- On a helicopter's landing gear, each leg is a steel tube pushed into the end of a round cross tube and held by one bolt. This piece gives the bolt's head and nut something flat to sit on.
- The cross tube is 42 mm outside. Its open end is the datum.
- The bolt is an M6 × 65 and runs level through the cross tube's middle, 31 mm from the datum. Its head is 10 mm across and its lock nut 7 mm high.
- A frame tube is welded across the cross tube, and its surface starts 56 mm from the datum.
- The piece slides on from the open end.
- The bolt keeps the leg from sliding out or turning. The landing's bending load goes straight from leg to cross tube.
- Outdoors, near the ground, in wet and grit. 120 a year.

A bolt head on a 42 mm round would touch along a line, dent the tube and work loose. A ring round the tube with two flats solves that with one simple piece.

It is turned from 6061-T6 bar with a bore of 42.2 mm, so it slides on by hand. The outside is 56 mm. Two milled flats, 53 mm apart, are 18 mm wide and take the 10 mm head and the nut with room to spare. With the 7 mm nut, the 65 mm bolt ends 5 mm past it.

At 44 mm long and centred on the bolt, the ring stops 9 mm short of the tube's end and 3 mm from the frame tube. One 6.4 mm hole is drilled through both flats. The rims have 1.5 mm chamfers.

The model, in build123d:

```python
"""Leg collar. z runs along the cross tube towards its open end, from the ring's inner rim, 53 mm from that end; x runs along the bolt."""

from build123d import *

CROSS = (42, 5.7)
LEG_COLLAR = (56, 44, 26.5)
ON = (Align.CENTER, Align.CENTER, Align.MIN)
X = Vector(1, 0, 0)
Z = Vector(0, 0, 1)


def at(origin, way=Z, across=None):
    """A place whose z axis runs along way, with its x axis towards across."""
    way = Vector(way).normalized()
    return Plane(origin, z_dir=way, x_dir=None if across is None else Vector(across) - way * way.dot(Vector(across))).location


def section(corners, edge=0.5):
    """Half section of a turned piece from (radius, z) corners. Square outer corners are chamfered by edge, or by a third number."""
    points = [Vector(c[0], c[1]) for c in corners]
    sense = sum(a.cross(b).Z for a, b in zip(points, points[1:] + points[:1]))
    cut = []
    for k, (corner, here) in enumerate(zip(corners, points)):
        before, after = (points[k - 1] - here).normalized(), (points[(k + 1) % len(points)] - here).normalized()
        size = corner[2] if len(corner) > 2 else edge
        square = here.X > 0 and abs(before.dot(after)) < 0.1 and after.cross(before).Z * sense > 0
        cut += [here + before * size, here + after * size] if square and size else [here]
    return Plane.XZ * Face(Wire.make_polygon(cut))


def ring_section(bore, outside, length, edge=0.5):
    return section([(bore / 2, 0), (outside / 2, 0), (outside / 2, length), (bore / 2, length)], edge)


def drilled(start, way, d, depth, mode=Mode.SUBTRACT):
    """A round hole from start along way."""
    with Locations(at(start, way)):
        Cylinder(d / 2, depth, align=ON, mode=mode)


def block(x0, x1, y0, y1, z0, z1, mode=Mode.ADD):
    with Locations(((x0 + x1) / 2, (y0 + y1) / 2, (z0 + z1) / 2)):
        Box(abs(x1 - x0), abs(y1 - y0), abs(z1 - z0), mode=mode)


d, length, flat = LEG_COLLAR
with BuildPart() as collar:
    revolve(ring_section(CROSS[0] + 0.2, d, length, 1.5), Axis.Z)
    for side in (1, -1):
        block(side * flat, side * d, -d, d, 0, length, Mode.SUBTRACT)
    drilled((-d / 2, 0, length / 2), X, 6.4, d)

result = collar.part
```
